Coolant flows down a tubular strainer shell with a 108.3 mm bore and meets the closed upper end of a filter core, 80 mm outside. Design what closes the core. With the element fully down, a ledge with a 104.3 mm opening lies 8 mm above the core's end; it must keep the element from rising, yet leave 2 mm of end play. The part also holds the core central, while 250 l/min pass round it at no more than 2 m/s. A wire handle with legs 64 mm apart stands on top. If the mesh blocks, the full 6 bar may press on it. The coolant is 25% glycol at up to 66 °C; 400 a year.

A flat plate does all of this, so I laser cut it from 6 mm 316 and weld it to the core. Six millimetres under an 8 mm space leaves the 2 mm of play.

The middle is a disc of the core's 80 mm. Four lugs, 16 mm wide, reach out to 107.3 mm, which is 0.5 mm clear of the shell all round. They centre the core and reach 1.5 mm in beneath the ledge. Between them, inside the ledge's opening, 3517 - 778 = 2740 mm² stay clear, so 250 l/min pass at 1.52 m/s.

If the mesh blocks, the plate sees 1.24 × 0.6 × 40²/6² = 33 MPa, low for 316. The handle's legs stand 32 mm from the centre, on the solid disc.

CAD program (OpenSCAD, mm):

```openscad
// Core lid.
// Shuts the in-line core; its four lugs centre it in the shell, under the cap's ledge.

$fn = 192;

SHELL_OD = 114.3;
SHELL_WALL = 3;
CORE_ID = 76;
CORE_T = 2;
LID_T = 6;
LID_LUG = 16;

// Inside radius of a tube.
function bore(od, wall) = od / 2 - wall;

module lugs() {
    r = bore(SHELL_OD, SHELL_WALL);
    intersection() {
        union() {
            square([2 * r, LID_LUG], center = true);
            square([LID_LUG, 2 * r], center = true);
        }
        circle(r = r - 0.5);
    }
}

module core_lid() {
    linear_extrude(height = LID_T)
        union() {
            lugs();
            circle(r = CORE_ID / 2 + CORE_T);
        }
}

core_lid();
```
